The lid of a household cleaning robot lifts off by hand and is held by four magnets, each of which needs a counterpart on the deck to pull on. Each magnet is 6 mm across and 2 mm thick, and comes to rest with its face 1.0 mm above the floor of a round-ended pocket, at least 10.0 mm wide and 11.2 mm long at that floor; it may sit 0.5 mm off centre. The counterpart is glued to the pocket's floor, so that it stays behind when the lid is lifted. The room air is damp from mopping, and 200,000 pieces are needed a year.

The part only has to give the magnet's flux a short way round, so it is a plain disc of magnetic steel, 9 mm across and 1 mm thick.

- **Thickness:** 1 mm fills the space under the magnet, so no air gap weakens the pull. The flux leaves the magnet's 28 mm² face and spreads through a ring of π x 6 x 1 = 19 mm². At about 0.7 T in a neodymium magnet that lies on steel, that is 1.05 T in the disc, still below the 1.5 T or so at which mild steel begins to saturate.
- **Diameter:** 9 mm stands 1.5 mm beyond the magnet all round, which covers the 0.5 mm offset as long as the disc is glued within 1 mm of the pocket's middle, and leaves at least 0.5 mm each side in the narrow direction of the pocket.
- **Shape:** a disc needs no turning to fit.

Blanking from galvanised strip suits 200,000 a year. The zinc protects both faces against damp; the cut edge stays bare, which is acceptable inside a covered pocket.

CAD program (CadQuery, mm):

```python
"""Keeper."""

import cadquery as cq

keeper = cq.Workplane("XY").circle(9 / 2).extrude(1)

result = keeper
```
